- Conductor for 125 A from one cable clamp to two plug-in blades; 20,000 a year.
- Datum: midway between the blades, on the seat plane; the cable comes from −y.
- Blades: feet 15 wide under the conductor, with 2.5 mm rivets at x = ±7.2, y = ±3.6.
- Housing: seats at x = ±16.3, and 2.9 mm screws there at y = 3.5. Room to x = ±21; an insulating floor lies 5.7 above the seat plane, open at the clamp and 8.5 beyond it.
- Clamp: a frame 9.4 wide inside and 20 long, centred at x = 14.3, y = 22.7. It presses the wire up against this part's underside, 19 above the seat plane. The wire's end needs a stop beyond the frame.
- When open, the frame dips a tab, 8.6 × 1.8, to 0.5 above the seat plane at x = 14.3, y = 9.1.
- Cable pull: 236 N toward −y.

Low resistance and a flat clamping face point to one piece of hard copper, 3 mm thick, stamped, bent and tinned. A cross bar of 41.1 × 15 mm joins both blades and takes the screws. From it an arm 12.5 mm wide runs to a riser, which turns back into the tongue.

The tongue is 9 mm wide to pass through the frame: 27 mm², 4.6 A/mm². It widens behind the frame, and the riser there stops the wire.

The frame's tab would strike the arm, so the arm has a 3.2 mm slot. Copper added on the inner side leads the current round it, again 12.5 mm wide.

The pull bends the arm at the riser's foot: 236 × 17.5 / 18.75 mm³ = 220 MPa, against a yield of about 250. Hard temper is therefore needed. Bends have a 3 mm inside radius, one thickness.

The model, in OpenSCAD:

```openscad
// Link L1. The seat plane lies at z = LINK_Z = 10.5, not at z = 0.

$fn = 96;

SIDES = [-1, 1];
PLAY = 0.2;
BAR_PITCH = 60;
PLATE = 1.5;
POCKET_DEPTH = 9;
FIX_X = 16.3;
FIX_Y = 3.5;
FIX_D = 2.9;
RIVET_X = 7.2;
RIVET_Y = 3.6;
RIVET_D = 2.5;
LANE = 14.3;
TERMINAL_Y = -37.3;
LINK_T = 3;
LINK_R = 3;
LINK_W = 12.5;
LINK_Z = POCKET_DEPTH + PLATE;
CROSS_W = 15;
TONGUE_W = 9;
TONGUE_Z = 29.5;
SHOULDER = [10.2, 11.3];
RISER_Y = 16;
LINK_ROOT_R = 1.2;
// the arm goes round the slot for the apron, the clamp frame's tab
JOG_X = -4.2;
JOG_Y = 15;
APRON_SLOT_X = 9.9;
APRON_SLOT_W = 3.2;
JOG = [[LANE - LINK_W / 2, JOG_Y + LANE - LINK_W / 2 - JOG_X], [JOG_X, JOG_Y], [JOG_X, 0]];
CAGE_L = 20;

row = -BAR_PITCH;
y = TERMINAL_Y - row;  // terminal's y from the bar
riser = y + RISER_Y;   // middle of the riser
eps = 0.01;

// Space inside the bends, open towards -y, grown by t
module inside(t) {
    start = -CROSS_W / 2 - 20;
    bend_y = riser - LINK_T / 2 - LINK_R;
    bend_z = LINK_Z + LINK_T + LINK_R;
    offset(r = LINK_R + t)
        translate([start, bend_z])
            square([bend_y - start, TONGUE_Z - LINK_R - bend_z]);
}

// Side view of a link in y and z: cross bar, riser, tongue.
module link_profile() {
    intersection() {
        difference() {
            inside(LINK_T);
            inside(0);
        }
        union() {
            translate([-CROSS_W / 2, 0])
                square([riser + CROSS_W, TONGUE_Z - LINK_T]);
            translate([y - CAGE_L / 2, 0])
                square([riser, TONGUE_Z + 2 * LINK_T]);
        }
    }
}

module strip() {
    translate([LANE, 0, 0])
        rotate([90, 0, 90])
            linear_extrude(LINK_W, center = true)
                link_profile();
}

// Cross bar and jog, reaching to the middle of the strip
module cross_bar() {
    translate([-LANE - LINK_W / 2, -CROSS_W / 2])
        square([2 * LANE + LINK_W / 2, CROSS_W]);
    polygon(concat(JOG, [[LANE, 0], [LANE, JOG[0][1]]]));
    // root fillet
    difference() {
        translate([JOG_X - LINK_ROOT_R, CROSS_W / 2 - eps])
            square(LINK_ROOT_R + eps);
        translate([JOG_X - LINK_ROOT_R, CROSS_W / 2 + LINK_ROOT_R])
            circle(LINK_ROOT_R);
    }
}

module apron_slot() {
    hull()
        for (x = [APRON_SLOT_X, APRON_SLOT_X + LINK_W])
            translate([x, (CROSS_W + APRON_SLOT_W) / 2])
                circle(d = APRON_SLOT_W);
}

module link_holes() {
    for (s = SIDES) {
        for (hole_y = [-RIVET_Y, RIVET_Y])
            translate([s * RIVET_X, hole_y])
                circle(d = RIVET_D + 0.1);
        translate([s * FIX_X, FIX_Y])
            circle(d = FIX_D + PLAY);
    }
}

module tongue_sides() {
    for (s = [0, 1])
        mirror([s, 0])
            polygon([
                [TONGUE_W / 2, -CAGE_L],
                [LINK_W / 2 + eps, -CAGE_L],
                [LINK_W / 2 + eps, SHOULDER[1]],
                [LINK_W / 2, SHOULDER[1]],
                [TONGUE_W / 2, SHOULDER[0]]
            ]);
}

difference() {
    union() {
        strip();
        translate([0, 0, LINK_Z])
            linear_extrude(LINK_T)
                cross_bar();
    }
    translate([0, 0, LINK_Z - eps])
        linear_extrude(LINK_T + 2 * eps) {
            apron_slot();
            link_holes();
        }
    // the tongue is narrowed to pass through the clamp frame
    translate([LANE, y, TONGUE_Z - eps])
        linear_extrude(LINK_T + 2 * eps)
            tongue_sides();
}
```
